Meals travel under our hexacopter in an open-topped card box, and this is its lid. One goes with each aircraft: 50 a year.

The box measures 276 × 296 mm outside, the long side along y. It is lifted by a hand hole in each long wall, 70 mm wide and 28 mm high, whose upper edge lies 49 mm below the lid's top. The datum is the lid's centre. The lid must lift off by hand.

Above it, the aircraft has two centring pegs, 20 mm in diameter with tapered ends, at (±50, 0). They reach 6 mm below the lid's top. Two latch hooks, 4 mm thick, swing down through the lid in the plane x = 0 and take hold of the box itself. At the lid they sweep from y = 96 to 133, and the same on the other side.

Four sponge pads press on the top at (±80, ±143) with 14 N in all, and a switch, whose lever touches the top at (−21, 104), senses that the lid is there. The lid carries no part of the food's weight. It should be cheap to replace when soiled.

With the hooks holding the box, the lid only covers, centres and presses a switch, so 1.5 mm card is enough. It is one blank, cut and folded, with 25 mm corner flaps glued inside. Cutting by laser needs no die, which 50 lids would hardly repay.

Outside it measures 286 × 306 mm and is 45 mm deep. Inside, that leaves 3.5 mm a side across the box and 1.9 mm a side along it, where the flaps double the card. It slips on easily, and the deep skirt keeps it straight without glue. The hand holes limit its depth: a skirt of 53 mm would hang 4 mm over their top, so fingers that lift the box would push the lid up first. 45 mm leaves 4 mm of wall free above the holes.

The peg holes are 21 mm, half a millimetre larger all round than the pegs, so they set the parcel's position. The two slots are 20 × 52 mm, centred at y = ±114. They clear the hooks' sweep by 8 mm on the inner side and 7 mm on the outer, and their width forgives a box that is offered up a little askew.

The model, in build123d:

```python
"""Box lid, lying on its top: the origin is the middle of the top's outer face, and the skirt rises along +z."""

from build123d import *

GUIDES = [(-50, 0), (50, 0)]
GUIDE_HOLE = 21
LID_SIZE = (286, 306, 45)  # the skirt ends 4 above the box's hand holes
CARD_T = 1.5
CARD_BEND = 1.5
FLAP = 25
FLAP_GAP = 0.1
LID_SLOT = (20, 52)
LID_SLOT_Y = 114
CUT = Mode.SUBTRACT


def channel(plane, width, height, t, bend):
    """The section of a sheet with both edges bent up."""
    with BuildSketch(plane) as section:
        with Locations((0, height)):
            RectangleRounded(width, 2 * height, bend + t)
            RectangleRounded(width - 2 * t, 2 * (height - t), bend, mode=CUT)
            Rectangle(width, height, align=(Align.CENTER, Align.MIN), mode=CUT)
    return section.sketch


def carton(w, d, h):
    """An open carton from one blank: four walls, and a glue flap at each end of the side walls."""
    corner, inside = CARD_BEND + CARD_T, d - 2 * (CARD_T + FLAP_GAP)
    with BuildPart() as box:
        with BuildSketch(Plane.XY.offset(corner + 2)):
            RectangleRounded(w, inside, corner)
            RectangleRounded(w - 2 * CARD_T, inside - 2 * CARD_T, CARD_BEND, mode=CUT)
            Rectangle(w - 2 * FLAP, d, mode=CUT)
        extrude(amount=h - corner - 2)
        extrude(channel(Plane.XZ, w, h, CARD_T, CARD_BEND), inside / 2 - corner, both=True)
        extrude(channel(Plane.YZ, d, h, CARD_T, CARD_BEND), w / 2 - corner, both=True)
    return box.part


with BuildPart() as lid:
    add(carton(*LID_SIZE))
    with BuildSketch():
        with Locations((0, -LID_SLOT_Y), (0, LID_SLOT_Y)):
            RectangleRounded(*LID_SLOT, 2)
        with Locations(*GUIDES):
            Circle(GUIDE_HOLE / 2)
    extrude(amount=CARD_T, mode=CUT)

result = lid.part
```
